The uniform of our life-size robot officer needs a shoulder strap. It marks the rank line, and on one shoulder it is also the base for a police lamp.

The strap lies on the vest, on a shoulder that slopes by 17°. From the body's middle, the vest's neck edge is at 76 mm and the armhole seam at 168 mm, so there are 96 mm along the slope. The lamp's foot is 78 x 38 mm with 7 mm corners; it weighs 60 g and is clipped on. Its middle sits 124 mm from the body's middle.

Expect rain, sun and -10 to 55 °C. The strap must join the vest with ordinary tailoring, and one piece should serve left and right. Two per robot, 220 a year.

This is tailor's work, so the material should sew like cloth and still give the lamp a firm bed. Felt does both. Its cut edge doesn't fray, so it needs no hem, and 4 mm is thick enough for the clip to grip.

The strap is cut flat from sheet by laser, which needs no tool at 220 a year, and is sewn to the vest at its two ends only. Its long edges stay open, so that the lamp's clip can reach under it.

It is 92 x 40 mm. The length fits the 96 mm between neck edge and armhole. The width leaves 1 mm on each side of the lamp's foot. The end toward the neck comes to a blunt point over its last 14 mm, as a shoulder strap does; there the lamp's two inner corners overhang a little. All corners are rounded to 3 mm.

The outline is symmetrical about its length, so the same piece turned round serves the other shoulder.

The model, in CadQuery:

```python
"""Epaulette. The origin is the middle of its underside, 124 mm from the body's middle; -x points to the neck, z away from the vest."""

import cadquery as cq

EPAULETTE = (92, 40, 4)

w, h, t = EPAULETTE
strap = (
    cq.Workplane("XY")
    .polyline([(-w / 2, 0), (14 - w / 2, -h / 2), (w / 2, -h / 2), (w / 2, h / 2), (14 - w / 2, h / 2)])
    .close()
    .extrude(t)
    .edges("|Z")
    .fillet(3)
)

result = strap
```
